Inside the control console, two cross members hold the electrical mounting plate and the front door. They run between the console's side sheets, whose inner faces are 596 mm apart, at heights of 130 and 830 mm. You design the cross member; both are alike.

At ±235 mm from the middle, a hexagon spacer, 10 mm across flats, with an M5 stud clamps it from behind. The stud passes through and screws into a boss on the door, 7 mm deep. Its length is 10 mm, so 3 mm is left for your part. The door has to be lined up with its opening by about half a millimetre each way before the studs are tightened.

Mounting plate, gear and door weigh about 30 kg together. The side sheets are steel, and the console stays dry inside. Yearly need: 120.

The stud leaves 3 mm, so the part is a flat strip of 3 mm DC01, laser-cut and welded to both sides. At 596 mm it fills the gap and sets the console's width while it is welded.

Standing on edge, 40 mm high, it carries the weight well. With 15 kg on each strip, 74 N act 63 mm from each weld: 4,660 N mm over 3 × 40² / 6 gives 6 MPa. The height also gives the spacers a broad face to clamp on.

The two holes are 6.6 mm in diameter for an M5 stud, which lets the door shift 0.8 mm each way before it is clamped. That covers the half millimetre asked for, and the spacer's end still bears on the strip round the hole.

The part in CadQuery (millimetres):

```python
"""Batten."""

import cadquery as cq

CLEAR = {3: 3.4, 4: 4.5, 5: 5.5, 6: 6.6, 8: 9, 10: 11, 12: 13.5, 16: 17.5}
SHEET = 2
DESK_W = 600
BATTEN = (40, 3)
STUD_X = 235

DESK_IN = DESK_W - 2 * SHEET

batten = (
    cq.Workplane("XZ")
    .rect(DESK_IN, BATTEN[0])
    .extrude(-BATTEN[1])
    .faces("<Y")
    .workplane(origin=(0, 0, 0))
    .pushPoints([(-STUD_X, 0), (STUD_X, 0)])
    .hole(CLEAR[6])
)

result = batten
```
